To give a white robot's left thigh a silver accent, a decorative piece sits on its flat front face. That face is 23 mm ahead of the hip axis; with x outward from the robot's middle and z up from the axis, it runs from x 13.5 to 26.8 above z −18 and widens to about x 47.5 at z −73, where its outer 6 mm are bevelled back. Beside the hip, a separate cover carries the face on flush from x 13.5 inward to about x 8; it comes off inward to reach the screws of the hip joint. Two fields stand 0.5 mm proud of the thigh's own face, each 0.2 mm inside these corners: (38, −69.7), (31.3, −55), (24.5, −55), (20, −69.7); and (22.3, −1.5), (22.3, 11), (15.3, 11), (20.3, −1.5). The fields should stay visible and set the piece in place. The thigh swings 30° forward under a floor 30 mm above the axis; there is no load beyond handling, and 2 a year are enough.

Silver PLA gives the colour without paint, and a flat back lets the piece print without support and glue straight to the thigh. Its upper inner corner reaches x 11, 2.5 mm over the cover, so the glue stays outward of x 13.5 and the cover can still slide off.

The base is a 1.4 mm frame with two windows cut to the given corners. The thigh's fields enter them with 0.2 mm play, so the trim can't be glued on crooked. Between the windows a blade with sloping sides rises to 4 mm overall and gives the leg its raised front.

The outline follows the thigh, narrow beside the hip and wide towards the knee. Its top stops at z 14.5. That edge is 24.4 mm ahead of the axis, so its radius is √(24.4² + 14.5²) = 28.4 mm, and it can't touch the floor 30 mm up at any swing.

CAD program (FreeCAD, mm):

```python
"""Thigh trim left."""

import FreeCAD as App
import Part
from FreeCAD import Vector

THIGH_HALF = 23
TRIM_T, BLADE_T = 1.4, 4
TRIM = [(43.5, -73), (36, -53), (36.5, -29), (25, -18), (24.5, 14.5), (11, 14.5), (16.5, -4), (20, -53), (15, -73)]
TRIM_EYES = [[(38, -69.7), (31.3, -55), (24.5, -55), (20, -69.7)], [(22.3, -1.5), (22.3, 11), (15.3, 11), (20.3, -1.5)]]
BLADE_BASE = [(36, -53), (36.5, -29), (25, -18), (24.7, -4), (16.5, -4), (20, -53)]
BLADE_TOP = [(34, -49.5), (34.8, -29.8), (23.7, -19), (23.3, -6.5), (18.2, -6.5), (21.8, -49.5)]


def outline(y, points):
    """Coordinates (x, z)."""
    return Part.makePolygon([Vector(x, y, z) for x, z in points + points[:1]])


def plate(y, points, thickness):
    """Coordinates (x, z); extrudes toward -y."""
    return Part.Face(outline(y, points)).extrude(Vector(0, -thickness, 0))


def make_thigh_trim_left():
    trim = plate(-THIGH_HALF, TRIM, TRIM_T)
    blade = Part.makeLoft([outline(-THIGH_HALF - TRIM_T, BLADE_BASE), outline(-THIGH_HALF - BLADE_T, BLADE_TOP)], True, True)
    trim = trim.fuse(blade).removeSplitter()
    for points in TRIM_EYES:
        trim = trim.cut(plate(-THIGH_HALF, points, TRIM_T))
    return trim


result = make_thigh_trim_left()
Part.show(result)
```
